Job: carry one side of a 310 kg diesel, and wall off the open stern pocket in which a waterjet works. Datum: x from the transom, y from the centreline, z from the keel.

- The inner face stands at y 260, and the girder runs from the transom to a bulkhead at x 2,140.
- The bottom plate's inner face rises outboard as z = 5 + 0.306 y.
- The pocket's roof lies at z 595, and its forward wall at x 430 to 443.
- The engine's bed, a flat bar, rests at z 240 from x 1,230 forward. Mounts stand at x 1,430 and 1,950. At 4 g each puts 3 kN on the girder.
- Frames butt against the outboard face at x 440, 880, 1,300 and 1,720. Bilge water caught between them must reach a pump inboard at x 530.

The pocket is flooded to z 390 with salt water. Everything around is welded aluminium. 24 a year.

One plate does both jobs: 4.76 mm 5052-H32, laser-cut and welded in. Its top lies at z 595 along the pocket and at z 240 under the engine. Making it in one piece avoids a joint at the pocket's forward wall, where the two loads meet.

From x 463 the top edge falls at 45 degrees to x 820, so the depth doesn't change in a step.

Under the engine the plate is 154 mm deep. The forward mount stands between the last frame and the bulkhead: 3 kN x 230 x 190 / 420 = 312 N m, over 18,800 mm³, is 17 MPa. The pocket's wall only holds back a 0.30 m head of water, from z 390 down to its foot at z 86.

The foot is cut straight at z 86, where the bottom meets the outboard face. The bottom's slope leaves about 1.5 mm at the inner face for the weld.

Half-round holes of 22 mm radius in the foot, 70 mm ahead of each frame, let the bilge water through to the pump.

The model, in build123d:

```python
"""Engine girder. Its tall aft end is the wall of the jet's pocket.

Drawn lying flat: x runs forward from the transom, y up from the keel, and z through the plate's thickness.
"""

import math
from build123d import *

BOTTOM_T = 4.76
BLOCK_T = 12.7
KEEL_Z = 5
DEADRISE = 17
BULKHEADS = (2140, 3195, 5260)
FRAMES = (440, 880, 1300, 1720, 2490, 2850)
LIMBER_R = 22
GIRDER_Y = 260
GIRDER_TOP = 240
POCKET_TOP = 595
JET_WALL_X = 430


def tan(degrees):
    return math.tan(math.radians(degrees))


GIRDER_FOOT = KEEL_Z + (GIRDER_Y + BOTTOM_T) * tan(DEADRISE)


def holes(points, diameter):
    """Round holes in the sketch that is being drawn."""
    if points:
        with Locations(*points):
            Circle(diameter / 2, mode=Mode.SUBTRACT)


wall = JET_WALL_X + BLOCK_T + 20
with BuildPart() as plate:
    with BuildSketch():
        Polygon((0, GIRDER_FOOT), (BULKHEADS[0], GIRDER_FOOT), (BULKHEADS[0], GIRDER_TOP), (FRAMES[1] - 60, GIRDER_TOP), (wall, POCKET_TOP), (0, POCKET_TOP), align=None)
        holes([(x + 70, GIRDER_FOOT) for x in FRAMES[:4]], 2 * LIMBER_R)
    extrude(amount=BOTTOM_T)

result = plate.part
```
